- Insulates one winding slot of a motor stator from the copper in it; 72,000 a year.
- Slot, measured from the bore's axis: shoulder at 23.4 mm, where it is 3.1 mm wide; sides open at 7.5° each to a round end of 2.6 mm radius at 34 mm. The core is 87.5 mm long, with sharp stamped edges at both ends.
- A wedge 2.6 mm wide and 1 mm thick closes the slot just behind the shoulder.
- Coil wires are pulled in lengthwise, then bent over at the core's ends; the bend starts 2.7 mm out.
- 320 V bus; winding at about 135 °C; impregnated with resin afterwards.
- Every tenth of a millimetre here is lost to copper.

PET film is tough enough for wires dragged along it. At about 135 °C it works slightly above its usual 130 °C rating, so its life in the resin is still to be tested. Blanks are cut on a steel-rule die and bent hot over a form of the slot.

The thickness is 0.25 mm. At the shoulder this leaves about 2.63 mm between the legs, just enough for the 2.6 mm wedge. The legs run right up to the shoulder, past the wedge's sides, so no wire can reach iron round the wedge's edge.

The liner is 92.5 mm long and stands 2.5 mm out of the core at each end. The wires therefore leave the sharp edge of the last sheet on film, and the film ends 0.2 mm before they bend.

The U follows the slot's round end, so no space is lost behind it.

The model, in CadQuery:

```python
"""Slot liner."""

import math
import cadquery as cq

STACK_L = 95
REGISTER_DEPTH = 2.5
FRONT_REGISTER_DEPTH = 5  # it makes room for the front coil ends
CORE_L = STACK_L - FRONT_REGISTER_DEPTH - REGISTER_DEPTH
SLOTS = 24
SLOT_PITCH = 360 / SLOTS
SLOT_CIRCLE = 68
TOOTH_W = 3
SLOT_SHOULDER_X = 23.4
LINER_T = 0.25
LINER_CUFF = 2.5


def tan(degrees):
    return math.tan(math.radians(degrees))


def polar(radius, degrees):
    return radius * math.cos(math.radians(degrees)), radius * math.sin(math.radians(degrees))


def slot_half_width(x):
    return x * tan(SLOT_PITCH / 2) - TOOTH_W / 2 / math.cos(math.radians(SLOT_PITCH / 2))


SLOT_END_R = (SLOT_CIRCLE / 2 * math.sin(math.radians(SLOT_PITCH / 2)) - TOOTH_W / 2) / (1 + math.sin(math.radians(SLOT_PITCH / 2)))
SLOT_END_X = SLOT_CIRCLE / 2 - SLOT_END_R


def slot_profile(inset=0.0, start=SLOT_SHOULDER_X):
    """A slot along +x between parallel teeth, from start to its round end, less inset all round."""
    lean = SLOT_PITCH / 2
    half = slot_half_width(start) - inset / math.cos(math.radians(lean))
    dx, dy = polar(SLOT_END_R - inset, 90 + lean)
    return (
        cq.Workplane("XY")
        .moveTo(start, -half)
        .lineTo(SLOT_END_X + dx, -dy)
        .threePointArc((SLOT_CIRCLE / 2 - inset, 0), (SLOT_END_X + dx, dy))
        .lineTo(start, half)
        .close()
    )


liner_l = CORE_L + 2 * LINER_CUFF
liner = (
    slot_profile()
    .extrude(liner_l)
    .cut(slot_profile(LINER_T, SLOT_SHOULDER_X - 1).extrude(liner_l))
)

result = liner
```
